Each side of a tracked pool robot has two idle wheels that press the track inward, so that it wraps further round the drive pulley.

Requirements, measured outward from the machine's middle plane:

- It turns on a fixed plastic post with 0.6° of draft: 21.9 mm thick 143 out, 21.2 mm thick 181 out. The post's root is rounded by 0.8 mm.
- The side wall ends about 142.7 out and a retaining plate begins 181 out; both may guide the wheel endwise.
- The track runs from 157.5 to 179.5 out. Its lug tips pass 25.5 mm from the axis.
- Load: up to 250 N in a stall, usually below 70 N, at about 47 rpm.
- Under water with sand; no grease and no upkeep.
- 80,000 pieces a year.

Water is the only lubricant here, so the wheel is acetal running straight on the post. The bore is 37.7 mm long, from wall to retainer. A stall then gives 250 / (22 × 37.7) = 0.3 MPa on average, which is low for a plain bearing.

The bore tapers with the post, so the play stays about 0.35 mm along its whole length and grit can pass. A 45° chamfer at the inner mouth clears the post's rounded root.

The rim is 51 mm across and covers the track's full width. A solid wheel would sink as it cooled, so rim, hub and web are each about 2.5 mm thick. The web stands in the middle of the track, under the load, and the injection mould parts there: each half forms one open side, and one pin forms the bore. Inside corners have a 1.25 mm radius.

The part in build123d (millimetres):

```python
"""Guide wheel."""

import math
from build123d import *

WALL = 2.5
DEEP_DRAFT = 0.6
CORNER_R, ROOT_R = 1.25, 0.8  # inside corners between walls, and the roots of ribs and posts
PLAY = 0.3  # running play on a diameter, wide enough for grit
BELLY_Z = 15
CHASSIS_Y = 141
RIM_Z = 174
POST_D = 22
TRACK_Y = (157.5, 179.5)
GUIDE_D = 51
WHEEL_Y = (157, 180, 183)


def slope(length, degrees):
    return length * math.tan(math.radians(degrees))


def sketch(corners, inset=0.0, z=0.0):
    """The face inside an outline, moved in all round by inset."""
    if sum(a[0] * b[1] - a[1] * b[0] for a, b in zip(corners, [*corners[1:], corners[0]])) < 0:
        corners = corners[::-1]
    points, bends = [Vector(c[0], c[1], z) for c in corners], []
    for k, corner in enumerate(corners):
        come, go = (points[k] - points[k - 1]).normalized(), (points[(k + 1) % len(points)] - points[k]).normalized()
        turn = math.atan2(come.cross(go).Z, come.dot(go))
        inward = Vector(0, 0, 1).cross(come + go).normalized()
        tip = points[k] + inward * (inset / math.cos(turn / 2))
        radius = max(corner[2] - math.copysign(1, turn) * inset, 0.8) if len(corner) > 2 and corner[2] else 0
        leg, rise = radius * abs(math.tan(turn / 2)), math.copysign(radius / math.cos(turn / 2) - radius, turn)
        bends.append((tip - come * leg, tip + inward * rise, tip + go * leg))
    edges = []
    for bend, following in zip(bends, [*bends[1:], bends[0]]):
        if (bend[0] - bend[2]).length > 1e-6:
            edges.append(Edge.make_three_point_arc(*bend))
        edges.append(Edge.make_line(bend[2], following[0]))
    return Face(Wire(edges))


class Turned(BasePartObject):
    """An outline (radius, z) revolved about Z."""

    def __init__(self, corners, mode=Mode.ADD):
        super().__init__(revolve(Plane.XZ * sketch(corners), Axis.Z, mode=Mode.PRIVATE).solid(), mode=mode)


class Post(Turned):
    """A round boss, or a cored hole, of diameter d at z0. It narrows toward z1 by its draft; lead chamfers its far end."""

    def __init__(self, d, z0, z1, draft=DEEP_DRAFT, lead=0.0, mode=Mode.ADD):
        r = d / 2 - slope(abs(z1 - z0), draft)
        end = [(r, z1 - math.copysign(lead, z1 - z0)), (r - lead, z1)] if lead else [(r, z1)]
        super().__init__([(0, z0), (d / 2, z0), *end, (0, z1)], mode)


def corners(part, where=lambda point: True, inside=True):
    """The sharp inside edges of a part, or its outside ones, whose middle lies where asked."""
    faces, found = {}, []
    for face in part.faces():
        for edge in face.edges():
            faces.setdefault(edge, []).append(face)
    for edge, pair in faces.items():
        if len(pair) == 2 and edge.length > 0.01 and where(point := edge @ 0.5):
            a, b = (face.normal_at(point) for face in pair)
            if a.dot(b) < 0.8 and (pair[0].distance_to(point + b * 0.02) < pair[0].distance_to(point - b * 0.02)) == inside:
                found.append(edge)
    return found


CUT = Mode.SUBTRACT


def station(z):
    """A workplane that puts a piece's origin at that distance from the robot's middle, or at that height."""
    return Plane.XY.offset(-z)


def wall_y(z):
    return CHASSIS_Y + slope(z - BELLY_Z, DEEP_DRAFT)


RETAINER_Y = WHEEL_Y[1] + 1

web, top = sum(TRACK_Y) / 2, RETAINER_Y - PLAY
foot = wall_y(RIM_Z) + PLAY
with BuildPart(station(web)) as wheel:
    for end, hub_end, face in ((TRACK_Y[0], foot, web - WALL / 2), (top, top, web + WALL / 2)):
        Post(GUIDE_D, web, end)
        Post(GUIDE_D - 2 * WALL, end, face, mode=CUT)
        Post(POST_D + 5.4, web, hub_end)
    fillet(corners(wheel.part), CORNER_R)
    Post(POST_D + PLAY, foot, top, mode=CUT)
    Post(POST_D + PLAY + 2 * ROOT_R, foot, foot + 1, 45, mode=CUT)  # clears the post's root

result = wheel.part
```
